Inside a robot's base, this part carries the swivel motor and closes a greased gear case, whose rim lies on its upper face. From the swivel axis, x toward the motor, the rim is 5 mm wide and follows a 72 mm circle on the axis and a 46 mm one at x = 42, joined by hollow arcs of 20 mm; 9 mm bosses outside it, level with its face, offer M4 threads at (52, ±35) and on a 105 mm circle at 67.5, 112.5, 180, 247.5 and 292.5°, and a fixed 4 mm dowel at (0, 52.5). The motor hangs at x = 42 with a 50 mm pilot that has its own O-ring, a shaft seal, four M5 screws on a 70 mm circle, about 4 N m at peak and a 32 mm pinion that must mesh without play with a gear on the axis, through which a turning 26 mm cable tube comes down; brackets and an earth wire hang below, the way in is 142 mm across flats, and 3,000 are needed yearly.

Setting the gears' play is the real task. The dowel hole is a close fit and the seven rim holes are 4.5 mm for M4, so the plate swings about the dowel, moves the pinion toward the gear, and is then screwed tight.

I mill it from 15 mm 6061-T6 bar, faced on both sides to 12 mm, because the O-ring and the motor need flat faces. Outline, motor pilot and dowel hole come from one set-up, because their positions decide the mesh. The shape is a 114 mm round drawn out to the motor's far screws, 129 mm long in all, which passes the opening.

Grease stands on top, so the motor's M5 threads are blind, 7.2 mm deep. An O-ring groove 2 mm wide runs along the middle of the rim, and a lip seal for the tube sits in a 34 mm seat. The pinion passes through a 34 mm hole with 1 mm to spare all round. Blind M4 threads underneath take cable bracket, board holder and earth.

CAD program (OpenSCAD, mm):

```openscad
// Swivel motor plate.

$fn = 192;

eps = 0.5;

PITCH = [[4, 0.7], [5, 0.8]];
CLEARANCE = 4.5;  // of the M4 screws

GLAND_WIDE = 2;
GLAND_DEEP = 1.2;
SEAL_WIDE = 4;  // of the lip seals
LEAD_IN = 0.5;
DOWEL_FIT = 0.02;
SERVO_PILOT = 50;
SERVO_CIRCLE = 70;
SWIVEL_MODULE = 1;
PINION_TEETH = 30;
GEAR_TEETH = 54;
SWIVEL_CENTRES = SWIVEL_MODULE * (PINION_TEETH + GEAR_TEETH) / 2;
SWIVEL_MOTOR_TURN = 45;
SWIVEL_PLATE = 12;
CASE_WALL = 5;
PINION_ROOM = 18;
GEAR_CASE = [36, PINION_ROOM + CASE_WALL, 20];  // radii of the two round ends and of the hollow flanks
CASE_CIRCLE = 105;
CASE_BOSS = 4.5;
CASE_SCREWS = [
    [52, 35],
    for (angle = [67.5, 112.5, 180, 247.5, 292.5]) polar(CASE_CIRCLE / 2, angle),
    [52, -35]
];
CASE_PIVOT = [0, CASE_CIRCLE / 2];  // the motor plate is swung about this dowel until the gears run without play, and then screwed tight
TUBE_SEAL = [26, 34, SEAL_WIDE];
PINION_WAY = 34;
SWIVEL_MOTOR_SCREWS = [for (k = [0:3]) [SWIVEL_CENTRES, 0] + polar(SERVO_CIRCLE / 2, 45 + 90 * k)];
BRACKET_SCREWS = [[-21, -7], [-21, 7]];
BOARD_BRACKET_SCREWS = [[40, -10], [40, 10]];
HOLDER_TURN = SWIVEL_MOTOR_TURN - 180;  // turns the board holder's screws toward the back of the base
EARTH_HOLE = [-36, 22];

function polar(radius, angle) = radius * [cos(angle), sin(angle)];

function rotated(points, angle) = [
    for (p = points) [p.x * cos(angle) - p.y * sin(angle), p.x * sin(angle) + p.y * cos(angle)]
];

// Through holes, down from z = 0.
module drilled(points, d, depth) {
    for (p = points)
        translate([p.x, p.y, -depth - eps])
            cylinder(d = d, h = depth + 2 * eps);
}

// Blind threads, down from z = 0, each with its drilled hole and drill tip.
module tapped(points, m, depth) {
    pitch = lookup(m, PITCH);
    pilot = round((m - pitch) * 10) / 10;
    deep = depth + 1.75 * pitch;
    for (p = points)
        translate(p)
            rotate_extrude()
                polygon([
                    [0, eps], [m / 2, eps], [m / 2, -depth], [pilot / 2, -depth],
                    [pilot / 2, -deep], [0, -deep - 0.3 * pilot]
                ]);
}

// A bore of two steps (diameter, down to depth), each with its lead-in.
module bore(steps) {
    r = steps[0][0] / 2;
    floor_z = -steps[0][1];
    way = steps[1][0] / 2;
    end = -steps[1][1];
    rotate_extrude()
        polygon([
            [0, 1], [r + LEAD_IN, 1], [r + LEAD_IN, 0], [r, -LEAD_IN], [r, floor_z],
            [way + LEAD_IN, floor_z], [way, floor_z - LEAD_IN], [way, end], [0, end]
        ]);
}

// A round over the gear case's bosses, drawn out to the motor's outer screws.
module swivel_plate_outline() {
    offset(r = -12) offset(delta = 12) {
        circle(r = CASE_CIRCLE / 2 + CASE_BOSS);
        offset(r = 18) offset(delta = -18)
            translate([0, -40])
                square([SWIVEL_MOTOR_SCREWS[0].x + 5.5, 80]);
    }
}

// Two round ends and the two hollow arcs that join them.
module case_cord_line() {
    inset = CASE_WALL / 2;
    hollow = GEAR_CASE[2] + inset;
    offset(r = -hollow) offset(delta = hollow) {
        circle(r = GEAR_CASE[0] - inset);
        translate([SWIVEL_CENTRES, 0])
            circle(r = GEAR_CASE[1] - inset);
    }
}

// The groove of the gear case's O-ring.
module face_groove() {
    translate([0, 0, SWIVEL_PLATE - GLAND_DEEP])
        linear_extrude(GLAND_DEEP + eps)
            difference() {
                offset(delta = GLAND_WIDE / 2) case_cord_line();
                offset(delta = -GLAND_WIDE / 2) case_cord_line();
            }
}

difference() {
    linear_extrude(SWIVEL_PLATE)
        swivel_plate_outline();

    // motor pilot
    translate([SWIVEL_CENTRES, 0, 0])
        rotate([180, 0, 0])
            bore([[SERVO_PILOT, 3], [PINION_WAY, SWIVEL_PLATE + eps]]);

    // tube seal
    translate([0, 0, SWIVEL_PLATE])
        bore([[TUBE_SEAL[1], TUBE_SEAL[2] + 0.5], [28, SWIVEL_PLATE + eps]]);

    face_groove();

    // holes from the motor's side
    rotate([180, 0, 0]) {
        // rim
        drilled(CASE_SCREWS, CLEARANCE, SWIVEL_PLATE);
        // dowel
        drilled([[CASE_PIVOT.x, -CASE_PIVOT.y]], 4 + DOWEL_FIT, SWIVEL_PLATE);
        // motor; blind: the other side holds the grease
        tapped(SWIVEL_MOTOR_SCREWS, 5, 7.2);
        // brackets
        tapped(concat(BRACKET_SCREWS, rotated(BOARD_BRACKET_SCREWS, HOLDER_TURN)), 4, 7.8);
        // earth
        tapped([EARTH_HOLE], 4, 7.8);
    }
}
```
